- Vertical shaft that hangs and turns an underwater arm. It passes from a dry hull into the sea at 50 m.
- Datum: the hull's outer mounting face, z pointing out to sea.
- Bearings: two 6004 (20 x 42 x 12 mm), at z −43 to −31 and −19 to −7.
- Seals: two radial lip seals for a 25 mm shaft, between z −4.5 and 5.5.
- Drive: a slip clutch, whose 15 mm tolerance ring and sleeve need a cup from z −63 to −46. It slips at 12 N m.
- Arm: a hub with its face at z 13, a 16 mm socket 5 mm deep, a central M10 screw, a 4 mm dowel at radius 17.5 and a 24 mm O-ring circle.
- Loads: 110 N hanging, 150 N sideways, 0.61 m beyond the outer bearing, and at 50 m the sea's 0.5 MPa, which pushes the shaft inward.
- Five a year.

The sideways push rules: 150 N × 0.61 m = 92 N m. On the 20 mm journal that is 117 MPa, which 316 stands. The bearings, 24 mm apart, see up to 4.0 kN.

I turn the shaft in one piece. Its diameters grow toward the sea: 18 mm cup, 20 mm journal, 25 mm seal track, 44 mm flange. It therefore goes in from outside, through the seals, and the bearings follow from inside. A circlip in a groove behind them carries the hanging weight. At 50 m the sea presses on the 25 mm seal track's 491 mm² with 245 N, more than the arm weighs, and the track's shoulder passes that to the outer bearing.

The cup is bored to 15 mm and has a 1.5 mm wall. At 12 N m it twists at 20 MPa.

The flange is 6 mm thick and gives the O-ring a flat face. A spigot, 4.5 mm long, centres the hub, the dowel takes the torque, and the M10 thread is 17 mm deep. Only the bearing seat and seal track are ground.

CAD program (CadQuery, mm):

```python
"""Waist shaft. It goes in from below, through the seals. A circlip behind the bearings carries the arm's weight."""

import cadquery as cq

RUN = 0.04  # off a shaft that turns or slides
GRIP = 0.008  # on a shaft under a bearing
SPIGOT = 0.1  # off a pilot
LEAD_IN = 0.5
PITCH = {10: 1.5}
CORE = {10: 8.5}
MOTOR_PLATE_T = 8
COUPLING_GAP = 2.5
COUPLING_D = 18
COUPLING_L = 17.5
CLUTCH_D = 15
WAIST_L = 58
WAIST_JOURNAL = 20
WAIST_TRACK = 25
WAIST_BEARING = (42, 12)
WAIST_BEARING_ZS = (-43, -19)
WAIST_MOTOR_Z = -WAIST_L - MOTOR_PLATE_T
CLIP_GROOVE_D = 19
CLIP_GROOVE_W = 1.3
DISC_D = 44
DISC_ZS = (7, 13)
DISC_SPIGOT = (16, 5)
DISC_DOWEL = 4
DISC_DOWEL_R = 17.5

(back, face), clip, shoulder = DISC_ZS, WAIST_BEARING_ZS[0], WAIST_BEARING_ZS[1] + WAIST_BEARING[1]
collar, journal, track = (WAIST_JOURNAL - SPIGOT) / 2, (WAIST_JOURNAL + GRIP) / 2, (WAIST_TRACK - RUN) / 2
spigot, end = (DISC_SPIGOT[0] - RUN) / 2, face + DISC_SPIGOT[1] - 0.5
start = WAIST_MOTOR_Z + COUPLING_GAP

# (radius, z) points, chamfers included
profile = [
    # Its head is the cup of the slip clutch.
    (0, start + COUPLING_L),
    (CLUTCH_D / 2, start + COUPLING_L),
    (CLUTCH_D / 2, start + LEAD_IN),
    (CLUTCH_D / 2 + LEAD_IN, start),
    (COUPLING_D / 2 - LEAD_IN, start),
    (COUPLING_D / 2, start + LEAD_IN),
    (COUPLING_D / 2, clip - 3.2),
    # collar and circlip groove
    (collar - 0.3, clip - 3.2),
    (collar, clip - 3.2 + 0.3),
    (collar, clip - CLIP_GROOVE_W),
    (CLIP_GROOVE_D / 2, clip - CLIP_GROOVE_W),
    (CLIP_GROOVE_D / 2, clip),
    # bearing journal and seal track
    (journal, clip),
    (journal, shoulder),
    (track - 0.8, shoulder),
    (track, shoulder + 0.8),
    (track, back),
    # disc and its spigot
    (DISC_D / 2 - LEAD_IN, back),
    (DISC_D / 2, back + LEAD_IN),
    (DISC_D / 2, face - LEAD_IN),
    (DISC_D / 2 - LEAD_IN, face),
    (spigot, face),
    (spigot, end - LEAD_IN),
    (spigot - LEAD_IN, end),
    (0, end),
]

result = (
    cq.Workplane("XZ")
    .polyline(profile)
    .close()
    .revolve(360, (0, 0), (0, 1))
    # blind thread, with the core hole two pitches deeper
    .copyWorkplane(cq.Workplane("XY", origin=(0, 0, end)))
    .pushPoints([(0, 0)])
    .cboreHole(CORE[10], 10, 17, depth=17 + 2 * PITCH[10])
    # dowel hole through the disc
    .copyWorkplane(cq.Workplane("XY", origin=(0, 0, face)))
    .pushPoints([(DISC_DOWEL_R, 0)])
    .hole(DISC_DOWEL, face - back)
)
```
